- Carries one end of an outdoor circuit breaker on a steel support, and leads the load into the breaker's beam, a hollow box of folded steel.
- Datum: middle of the seat, on the plane of the beam's underside. x runs along the beam, y across it.
- Below: the support's flat head, with four M24 bolts at x = ±110 mm, y = ±80 mm.
- Beside it: the beam's two bottom lips, 3.04 mm thick, with their inner edges at y = ±120 mm.
- At its ends: bulkheads with their faces at x = ±160 mm.
- Above: two cross ribs, 7.94 mm thick, centred on x = ±70 mm. They are cut to stand on the seat and reach the beam's walls.
- Load: three line pulls of 1250 N along y, 4.6 m up, shared by two supports. Each bolt on one side is lifted with 3 x 1250 x 4.6 / (4 x 0.16) = 27 kN.
- 600 a year.

The seat has to take 27 kN at each lifted bolt and pass it to ribs, bulkheads and lips. I cut it by laser from S235 plate, which welds to the beam's steel, and paint it with the beam.

It is 320 x 240 mm, so it fills the opening between bulkheads and lips and can be welded all round, flush with the lips below.

Thickness follows from bending. A bolt stands 36 mm from the rib's face and 50 mm from the bulkhead. With both taken as hinges, the moment is 27 kN x 36 x 50 / 86 = 565 N m. Half the seat's width less the hole is 94 mm, which at 12.7 mm thick gives 224 MPa, just under the yield of 235 MPa. The welded edges lower that. In 10 mm plate the same sum gives 361 MPa.

The bolt holes are 26 mm, for M24 with 2 mm of play. A 120 mm hole in the middle stays between the ribs.

CAD program (FreeCAD, mm):

```python
"""Leg seat."""

import FreeCAD as App
import Part
from FreeCAD import Vector

BEAM_W = 330
CLEAR = {4: 4.5, 5: 5.5, 6: 6.6, 8: 9, 10: 11, 12: 13.5, 16: 17.5, 20: 22, 24: 26}  # clearance holes
BEAM_LIP = 45
LEG_SEAT_L = 320
LEG_SEAT_T = 12.7
LEG_HOLES = (220, 160)


def grid(across, along, centre=(0, 0)):
    return [(centre[0] + i * across / 2, centre[1] + j * along / 2) for i in (-1, 1) for j in (-1, 1)]


def rounds(d, z0, z1, places=((0, 0),)):
    """Cylinders between two heights, which cut the holes."""
    return [Part.makeCylinder(d / 2, abs(z1 - z0), Vector(x, y, min(z0, z1))) for x, y in places]


width = BEAM_W - 2 * BEAM_LIP
seat = Part.makeBox(LEG_SEAT_L, width, LEG_SEAT_T, Vector(-LEG_SEAT_L / 2, -width / 2, 0))
seat = seat.cut(rounds(CLEAR[24], 0, LEG_SEAT_T, grid(*LEG_HOLES)))
seat = seat.cut(rounds(120, 0, LEG_SEAT_T))

result = seat
Part.show(result)
```
